Design the first pinion of a small servo's gear train. It sits on the motor's shaft. Measure from the motor's front face, z = 0.
- Shaft: steel, 1.5 mm, ending at z = 3.8. The motor's nose takes up z 0 to 1.
- Mating wheel: brass, module 0.3, 50 teeth, 20°, shifted in by 0.4 module, centres 9 mm, z 2.35 to 3.55, free to float 0.05 mm toward the motor and 0.2 mm away from it. Ratio 50:10.
- 7 mN m at stall, 23,400 rpm running free, frequent reversals, grease.
- The motor is fitted with its pinion on, through a round opening of 4.2 mm.
- The pinion must not slip on the shaft.
- 20,000 a year, for a middle-priced product.

With 7 mN m at a 1.5 mm radius the teeth see only 5 N, about 420 MPa between two brass flanks at the pitch point. Half-hard C360 begins to yield at some 560 MPa, so free-cutting brass will do, and it is quick to turn and hob. Wear of brass on brass at this speed is the open question, and needs a running test.

Ten teeth shifted out by 0.4 module are nearly free of undercut and leave 0.5 mm of metal between the roots and the bore. The tips are trimmed slightly, which leaves them about 0.08 mm wide. At 3.8 mm across they pass the 4.2 mm opening.

The bore is reamed to 1.48 mm for a press on the 1.5 mm shaft. A sharp edge there, 0.01 mm a side too tight, would shave on the shaft, so both ends of the bore have a 0.1 mm chamfer. Its 1.68 mm mouth takes the shaft in freely, and either end can go on first. That leaves 1.6 mm of bore to grip, and 0.4 mm of metal under the roots at the very ends. The pinion is 1.8 mm long for a 1.2 mm wheel: the extra length gives the press more grip and keeps nearly the whole face of the wheel in mesh as it floats on its pin.

CAD program (FreeCAD, mm):

```python
"""Motor pinion, from its end toward the motor, which stands 1.9 above the motor's front face."""

import FreeCAD as App
import Part
from FreeCAD import Vector
from math import acos, cos, pi, radians, sin, tan


class Gear:
    def __init__(self, module, teeth, shift, topping=0):  # shift and topping in modules
        self.module = module
        self.teeth = teeth
        self.shift = shift
        self.topping = topping


PRESSURE_ANGLE, BACKLASH = 20, 0.025
MOTOR_PINION = Gear(0.3, 10, 0.4, 0.05)
MOTOR_PINION_H = 1.8
MOTOR_PINION_BORE = 1.48
MOTOR_PINION_LEAD_IN = 0.1  # at both ends of the bore, so that it doesn't shave on the shaft


def polar(r, angle):
    return Vector(r * cos(angle), r * sin(angle), 0)


def tip_d(gear):
    return gear.module * (gear.teeth + 2 + 2 * gear.shift - 2 * gear.topping)


def root_d(gear):
    return gear.module * (gear.teeth - 2.5 + 2 * gear.shift)


def half_tooth(gear, r):
    """Half the angle that an involute tooth takes up at radius r."""
    pitch_r, a = gear.module * gear.teeth / 2, radians(PRESSURE_ANGLE)
    thick = gear.module * (pi / 2 + 2 * gear.shift * tan(a)) - BACKLASH
    at_r = acos(min(1, pitch_r * cos(a) / r))
    return thick / (2 * pitch_r) + tan(a) - a - tan(at_r) + at_r


def spline(points):
    curve = Part.BSplineCurve()
    curve.interpolate(points)
    return curve.toShape()


def toothed(gear):
    """The outline of a spur gear, with a tooth on +x."""
    root, tip, step = root_d(gear) / 2, tip_d(gear) / 2, 2 * pi / gear.teeth
    radii = [root + (tip - root) * k / 4 for k in range(5)]
    edges = []
    for k in range(gear.teeth):
        rising = [polar(r, k * step - half_tooth(gear, r)) for r in radii]
        falling = [polar(r, k * step + half_tooth(gear, r)) for r in radii]
        next_root = polar(root, (k + 1) * step - half_tooth(gear, root))
        edges += [
            spline(rising),
            Part.Arc(rising[-1], polar(tip, k * step), falling[-1]).toShape(),
            spline(falling),
            Part.Arc(falling[0], polar(root, (k + 0.5) * step), next_root).toShape(),
        ]
    return Part.Face(Part.Wire(edges))


part = toothed(MOTOR_PINION).extrude(Vector(0, 0, MOTOR_PINION_H))
part = part.cut(Part.makeCylinder(MOTOR_PINION_BORE / 2, MOTOR_PINION_H + 2, Vector(0, 0, -1)))
# The bore's edges are the smallest circles; the others are arcs of the teeth
bore_edges = [
    e for e in part.Edges
    if isinstance(e.Curve, Part.Circle) and abs(e.Curve.Radius - MOTOR_PINION_BORE / 2) < 1e-4
]
part = part.makeChamfer(MOTOR_PINION_LEAD_IN, bore_edges)

result = part
Part.show(result)
```
